In a filling machine, a rod pushes each cosmetic cup up against its nozzle. This pad sits on the rod's end, centres the cup and carries it. Datum: the plane where pad and cup meet.

- The cup's underside has a round recess, 48.2 mm across and 3 mm deep, which the pad enters from below.
- A flat suction cup, 30 mm across, grips the cup in the middle. From its shoulder to its flattened lip is 7 mm. Its M10 stem, 17 mm long, screws into the rod and leads the vacuum.
- The rod is 16 mm in diameter; its end face is 15 mm across.
- The pad rises through 55 mm holes in a turntable. Lowered, it comes to 22 mm above a fixed bush, measured from the datum.
- Load: 415 N from one cylinder that lifts two pads. One pad can take it all, if only its cup is there or if it is set higher than the other.
- Liquid foundation may drip on it, and it must not scratch the cups.
- 80 a year.

Everything about this pad is round, so it is turned from acetal rod and parted off. Acetal does not rust under spilt foundation and is softer on the cups than metal.

The diameter is 47.2 mm, which leaves 0.5 mm all round in the cup's recess. That centres the cup, and a 1.5 mm chamfer leads the pad in. In the turntable's holes it has 3.9 mm to spare on each side.

A pocket 34 mm across and 7 mm deep takes the suction cup, so its flattened lip comes level with the rim. The lifting force then goes through the rim and not through the rubber. The suction cup's shoulder clamps the pad to the rod through a 10.2 mm hole, so no other screw is needed.

The total height of 12 mm leaves a 5 mm floor, and 10 mm above the bush. The floor bends round the rod's edge: with the whole load on one pad, 415 × 12.1 / (2π × 7.5) × 6 / 5² is about 26 N/mm², well below acetal's yield of about 65. The stem still has 12 mm in the rod.

The model, in OpenSCAD:

```openscad
// Lift pad. z = 0 is its underside, on the rod; the datum, where it meets the cup, is z = PAD_T.

$fn = 96;

PAD_D = 47.2;
PAD_T = 12;
PAD_HOLE = 10.2;
PAD_RECESS = 7;
PAD_RECESS_D = 34;
PAD_EDGE = 1.5;

eps = 0.01;

// A cylinder on z = 0 with both rims chamfered.
module shaft(d, length, edge = 0.5) {
    rotate_extrude()
        polygon([
            [0, 0],
            [d / 2 - edge, 0],
            [d / 2, edge],
            [d / 2, length - edge],
            [d / 2 - edge, length],
            [0, length]
        ]);
}

difference() {
    shaft(PAD_D, PAD_T, PAD_EDGE);

    translate([0, 0, PAD_T - PAD_RECESS])
        cylinder(d = PAD_RECESS_D, h = PAD_RECESS + eps);

    translate([0, 0, -eps])
        cylinder(d = PAD_HOLE, h = PAD_T + 2 * eps);
}
```
